- Outer support of a shovel cylinder that lies under a skip's edge. An inner plate shares the load equally.
- Datum: skip hinge on the middle plane; x to the rear, z up, y outward.
- Shovel pivot housing, 58 mm outside, at (141, -152).
- The cylinder's foot turns on a 25 mm sleeve at (713, -192). Its barrel is 60 mm across and its foot 62 wide, both centred on y 258.
- The skip's side stands at y 270, its floor at z -136. A sloping strip can join them to this part.
- The shovel's crank turns outside y 315. Its pin reaches inward to the cylinder's rod, with a boss 50 mm across as far as y 274.5. The pin swings below the shovel's pivot, 142 mm from it, from (7, -198) with the shovel up to (253, -239) with it down.
- Load: the cylinder pushes pivot and foot apart with 34.4 kN at peak.
- Stones and mud. Make 300 a year.

The cylinder pushes its foot away from the shovel's pivot, so this part is mainly a tie between two holes, with half of 34.4 kN in it. A laser-cut plate holds both centres in one cut. It is 6 mm S355, welded to the housing and, along its top, to the strip from the skip.

It stands from y 290 to 296: 1 mm outside the cylinder's foot and 19 mm inside the crank. The crank's pin does cross the plate's plane. It comes nearest with the shovel down: its centre is then 54 mm from the plate's lower edge, which leaves 54 - 25 = 29 mm beside the boss. The notch near x 262 gives that room and must stay open. Between the holes the narrowest place, near x 262, is about 45 mm deep, and the line between the holes runs close to its middle. Tension there is 17,200 / (45 × 6) = 64 MPa.

The foot's hole is 25.2 mm, and the sleeve bears on it with 17,200 / (25 × 6) = 115 MPa. The plate bulges downward there to keep 16 mm of steel round the hole. The housing's hole is 58.3 mm.

CAD program (CadQuery, mm):

```python
"""Skip rail. x and z are from the skip's hinge; y 0 is the middle of the plate's thickness, which stands at y 293."""

import math
import cadquery as cq

FIT_UP = 0.3  # play of a boss in the hole that it is welded into
SHOVEL_PIN = (141, -152)
RAM_FOOT = (713, -192)
RAIL_T = 6
RAIL = [(100, -110, 36), (98, -194, 36), (207, -195, 30), (262, -180, 15), (305, -210, 10), (660, -196, 30), (705, -226, 30), (803, -190, 20), (803, -136, 5), (200, -136, 15), (180, -110, 25)]
HOUSING_D = 58
SHOVEL_RAM = dict(bore=50, rod=25, tube=60, closed=462, stroke=245, pin=25, eye=48, foot=62, head=32, front=415)


def polar(centre, radius, angle):
    return (centre[0] + radius * math.cos(math.radians(angle)), centre[1] + radius * math.sin(math.radians(angle)))


def heading(a, b):
    return math.degrees(math.atan2(b[1] - a[1], b[0] - a[0]))


def toward(a, b, length):
    return polar(a, length, heading(a, b))


def contour(corners, plane="XZ"):
    """A closed outline of straight edges, with each corner rounded to its radius."""
    ends = []
    for before, corner, after in zip([corners[-1], *corners], corners, [*corners[1:], corners[0]]):
        turn = (heading(corner, after) - heading(before, corner) + 180) % 360 - 180
        setback = corner[2] * math.tan(math.radians(abs(turn) / 2))
        ends.append((toward(corner, before, setback), toward(corner, after, setback)))
    outline = cq.Workplane(plane).moveTo(*ends[0][1])
    for start, end in ends[1:] + ends[:1]:
        outline = outline.lineTo(*start).tangentArcPoint(end, relative=False)
    return outline.close()


RAIL_HOLES = [(SHOVEL_PIN, HOUSING_D + FIT_UP), (RAM_FOOT, SHOVEL_RAM["pin"] + 0.2)]

rail = contour(RAIL)
for centre, d in RAIL_HOLES:
    rail = rail.moveTo(*centre).circle(d / 2)
rail = rail.extrude(RAIL_T / 2, both=True)

result = rail
```
